Inside a bronze worm wheel sits an overload clutch: a cone pressed into its seat by two nested disc springs. This part presses the springs and sets the torque at which the clutch slips, on a gauge at assembly and again at an overhaul.

Measure from the wheel's mid-plane. The springs are 10 mm across with a 5.2 mm bore; their outer edge ends at 2.32 mm when set, and pushes back with about 620 N. The wheel has an M11 x 0.5 thread from 1.9 to 4.1 mm. A part that moves against the wheel passes at 4.15 mm. Through the middle runs a hexagon shaft, 4.65 mm over its corners, which must not be touched. Six go into each hand, 900 a year.

From the springs at 2.32 mm to the moving part at 4.15 mm there is room for a very flat part and no head. I use a threaded ring 1.68 mm thick, which ends at 4.0 mm.

With 0.25 mm chamfers, about 1.2 mm of M11 x 0.5 is left at full depth. 620 N over that length shears it at about 16 MPa, so the fine thread is enough, and its small pitch makes the setting fine too.

The key needs a grip and the shaft needs a way through; one 6 mm hexagon does both. It clears the shaft by at least 0.6 mm and leaves a solid ring under the springs' outer edge. The nut is turned and threaded in one chucking from 303 stainless, which cuts cleanly, and the hexagon is broached.

The model, in FreeCAD:

```python
"""Clutch nut. It presses the disc springs on the hub; its hexagon takes the key that sets the slip, and passes the shaft."""

import math

import FreeCAD as App
import Part
from FreeCAD import Vector

HUB_TOP = 1.25
DISC_T = 0.5
DISC_RISE = 0.07
DISC_COUNT = 2
NUT_THREAD = 11
NUT_PITCH = 0.5
NUT_KEY = 6
NUT_SEAT = HUB_TOP + DISC_COUNT * DISC_T + DISC_RISE
BLOCK_W = 8


def hexagon(across_flats):
    r = across_flats / 2 / math.cos(math.radians(30))
    angles = [math.radians(60 * i) for i in range(6)]
    points = [Vector(r * math.cos(a), r * math.sin(a), 0) for a in angles]
    return Part.Face(Part.makePolygon(points + points[:1]))


nut = Part.makeCylinder(NUT_THREAD / 2, BLOCK_W / 2 - NUT_SEAT, Vector(0, 0, NUT_SEAT))
rims = [e for e in nut.Edges if isinstance(e.Curve, Part.Circle)]
nut = nut.makeChamfer(NUT_PITCH / 2, rims)
nut = nut.cut(hexagon(NUT_KEY).extrude(Vector(0, 0, BLOCK_W)))

result = nut
Part.show(result)
```
